The roof of this machine lies between two side covers and needs something to rest on and screw to. Design that support, one for each side; 20 a year.

Datum: the top of the side cover and its vertical inner face.

- The roof is two sheets 1.5 mm thick, to lie flush with the cover's top. Their M6 screws come from above, 14 mm in from the inner face, at 570, 680, 790 and 900 mm from the machine's front.
- The cover has two M6 threads in its inner face, 25 mm below its top, at 625 and 845 mm.
- A lid slides underneath. Its screw heads pass 45 mm below the cover's top.
- Between the two supports the roof has stiffening lips, which start 28 mm in from the inner face.
- Load: roof and signal lamp, about 10 N a side.

No one can reach the underside once the roof is on.

The load is trivial, so access decides the shape. I fold an angle from 1.5 mm aluminium, laser-cut and left bare because the roof hides it.

The upright leg screws to the cover and the level leg carries the roof. Its top lies 1.5 mm below the cover's top, so the roof sheets finish flush. It is 26 mm wide, 2 mm short of the roof's lips. The upright is 35 mm high and ends 36.5 mm below the cover's top, which leaves 8.5 mm to the lid's screw heads.

Nuts can't be held from below, so the level leg has four 8.7 mm holes for pressed-in M6 nuts. The holes to the cover are 7.5 mm, and their play lets the fitter line the nuts up with the roof.

At 380 mm long, with its middle at 735 mm from the front, both hole patterns are symmetrical: 55 and 165 mm for the roof, 110 mm for the cover. One part therefore serves left and right.

The model, in CadQuery:

```python
"""Roof ledge. An angle on each side cover, to which the two roof sheets are screwed from above.

x = 0 is the cover's inner face, y = 0 lies 735 from the machine's front, and z = 0 is the ledge's top, 1.5 below the cover's top."""

import cadquery as cq

M6_CLINCH = 8.7
SHEET = 1.5
WALL_HOLE = 7.5
LEDGE_Y, LEDGE_L, LEDGE_W, LEDGE_H, LEDGE_PITCH, LEDGE_DROP = 735, 380, 26, 35, 220, 25
ROOF_SCREW_IN, ROOF_SCREWS, HOOD_SCREWS = 14, (570, 680, 790), (900,)

# the inside radius is one thickness
outer = 2 * SHEET

ledge = (
    cq.Workplane("XZ")
    .moveTo(-LEDGE_W, 0)
    .lineTo(-outer, 0)
    .tangentArcPoint((0, -outer), relative=False)
    .lineTo(0, -LEDGE_H)
    .lineTo(-SHEET, -LEDGE_H)
    .lineTo(-SHEET, -outer)
    .tangentArcPoint((-outer, -SHEET), relative=False)
    .lineTo(-LEDGE_W, -SHEET)
    .close()
    .extrude(LEDGE_L / 2, both=True)
)

roof_holes = (
    cq.Workplane("XY")
    .pushPoints([(-ROOF_SCREW_IN, y - LEDGE_Y) for y in ROOF_SCREWS + HOOD_SCREWS])
    .circle(M6_CLINCH / 2)
    .extrude(-SHEET)
)
wall_holes = (
    cq.Workplane("YZ")
    .pushPoints([(y, SHEET - LEDGE_DROP) for y in (-LEDGE_PITCH / 2, LEDGE_PITCH / 2)])
    .circle(WALL_HOLE / 2)
    .extrude(-SHEET)
)

result = ledge.cut(roof_holes).cut(wall_holes)
```
